A contact spring sits preloaded in a steel cup at the foot of a switch's push rod. This part closes the cup, and guides the bolt that compresses the spring.

- Cup: M45 x 1.5 thread, 10 mm deep from its mouth.
- Bolt: zinc-plated steel, shank 15.92 mm in diameter; its 42.9 mm collar rests on this part's inner face with 1,730 N.
- At each closing the bolt slides 4 mm inward, at most 5.4 mm, and at each opening its collar strikes back; 10,000 operations without grease.
- A gauge pin, M3, hangs from this part, parallel to the axis and 18.5 mm from it. It must point to one given side, but the rod stops at any angle when it is tightened.
- Below the mouth only 5 mm are free.
- Air must get in and out of the cup.
- Made 1,500 times a year.

Brass suits both jobs: a steel bolt slides in it dry without seizing, and it turns and threads easily. The nut is a disc with an M45 x 1.5 thread, 10 mm high to use the cup's whole thread and end flush with its mouth. The 16 mm bore guides the shank with 0.08 mm of play over these 10 mm.

The spring's 1,730 N is a light load for such a thread: about half of π x 43 x 10 mm is in shear, or 2.6 N/mm².

Four M3 holes lie on an 18.5 mm radius, 90 degrees apart. Once the rod is tight, the nearest is at most 45 degrees from the side where the gauge belongs. Turning the nut there moves it by 1.5 / 8 = 0.19 mm, which hardly changes the preload. With a single hole it could take half a turn, or 0.75 mm.

Two 4 mm holes, 30 mm apart, take a pin spanner and let the cup breathe.

CAD program (CadQuery, mm):

```python
"""Cup nut."""

import cadquery as cq

POT_THREAD = 45
SPANNER_R, SPANNER_HOLE = 15, 4
GAUGE_D = 3
GAUGE_R = 18.5
NUT_H = 10
BOLT_D = 16


nut = (
    cq.Workplane("XY")
    .circle(POT_THREAD / 2)
    .circle(BOLT_D / 2)
    .extrude(NUT_H)
    .faces(">Z")
    .workplane(origin=(0, 0, NUT_H))
    .polarArray(SPANNER_R, 45, 360, 2)
    .hole(SPANNER_HOLE)  # for a pin spanner; they vent the cup
    .faces(">Z")
    .workplane(origin=(0, 0, NUT_H))
    .polarArray(GAUGE_R, 0, 360, 4)
    .hole(GAUGE_D)  # once the rod is tight, the nearest is turned to the given side and takes the gauge pin
)

result = nut
```
